A wheelchair's front wheel needs a cover over its hub, axle screw and roller brackets that a mechanic can pull off by hand. Taking the hub's outer end face as zero and outward as positive, the hub has a 46 mm lip ending 0.7 mm below that face, with a groove 44.6 mm in diameter behind it from -2 to -5 mm, and is 46 mm again behind that; the axle screw's head, which doesn't turn, stands out to 6.4 mm, and from 3 mm outward the rollers leave a free circle 150 mm across. It turns with the wheel, meets rain, sun and knocks against door frames, and 3,000 are needed a year.

The hub's groove invites a snap fit, so the cap needs no screws. I mould it in ASA, which stands sun and rain.

The face is a disc 137 mm across, inside the 150 mm circle, and 2.3 mm thick. Its inside lies 11.7 mm out from the hub's end, 5.3 mm clear of the screw head. The rim turns back toward the wheel and stiffens the edge.

A central collar of four tongues, each 8 mm wide and free from its tip to the face, reaches over the hub's lip. Its bead has a bore of 44.9 mm, so each tongue bends out by 0.55 mm to pass the 46 mm lip. Then it sits in the groove with 0.15 mm of room a side. The bead's back is sloped: the moulding strips off its core without a collapsing tool, once the steel round the collar's outside has been drawn back to let the tongues bend.

With a closed collar, the cap couldn't be pulled off by hand. Such a ring must stretch by 1.1 mm, about 2.4%, which takes about 600 N all round; the bead's back, at 54 degrees to the axis and with friction of 0.3, makes that some 1,700 N of pull. The tongues bend instead of stretching, and let go at about 50 N.

The groove alone doesn't stop the cap. The bead's front slope can climb the 46 mm hub behind it as it climbs the lip, so without a stop a hard push or a knock would drive the cap 5.3 mm too far, until it rubs on the screw head. The face therefore has a ring on its inside, 38 mm in bore and 41 mm outside at its root and 11.6 mm high, which meets the hub's end after 0.1 mm.

A knock on the edge of the face can still tip the cap off. It tilts about this small ring, and as each tongue holds only some 12.5 N, less than 20 N at the edge lifts the far one over the lip. Before the tool is cut, the ring must be moved out to 112 mm across and made 22.6 mm high, so that it meets the roller brackets, whose faces lie 11 mm behind the hub's end; tipping the cap then takes about 200 N, and pulling it off still 50 N. The model below has the small ring.

CAD program (CadQuery, mm):

```python
"""Front cap. z runs outward along the axle; the hub's outer end face lies at z = 282."""

import cadquery as cq

FRONT_CAP = [(0, 296), (66, 296), (68.5, 287.4), (68.5, 285.6), (66.3, 285.6), (64.2, 293.7), (24.9, 293.7), (24.6, 277.05), (23.3, 277.05), (22.45, 279.5), (23.08, 279.95), (22.92, 293.7),
             (20.5, 293.7), (20.4, 282.1), (19.1, 282.1), (19, 293.7), (0, 293.7)]  # the inner ring stops the cap on the hub's end
TONGUE_ARC, COLLAR_GAP = 19, [(21.7, 276), (26, 276), (26, 293.7), (21.7, 293.7)]  # four tongues of 19 degrees, 8 mm wide, bend where a closed collar would have to stretch


def turned(profile, arc=360):
    """Revolves a half section (r, z) about z."""
    return cq.Workplane("XZ").polyline(profile).close().revolve(arc, (0, 0, 0), (0, 1, 0))


def circle_edge(radius):
    return lambda e: e.geomType() == "CIRCLE" and abs(e.radius() - radius) < 0.01


def make_front_cap():
    cap = turned(FRONT_CAP)
    cap = cap.edges().filter(circle_edge(66)).fillet(4)
    cap = cap.edges().filter(circle_edge(64.2)).fillet(2)
    gap = turned(COLLAR_GAP, 90 - TONGUE_ARC)
    for k in range(4):
        cap = cap.cut(gap.rotate((0, 0, 0), (0, 0, 1), 90 * k + TONGUE_ARC / 2))
    return cap


result = make_front_cap()
```
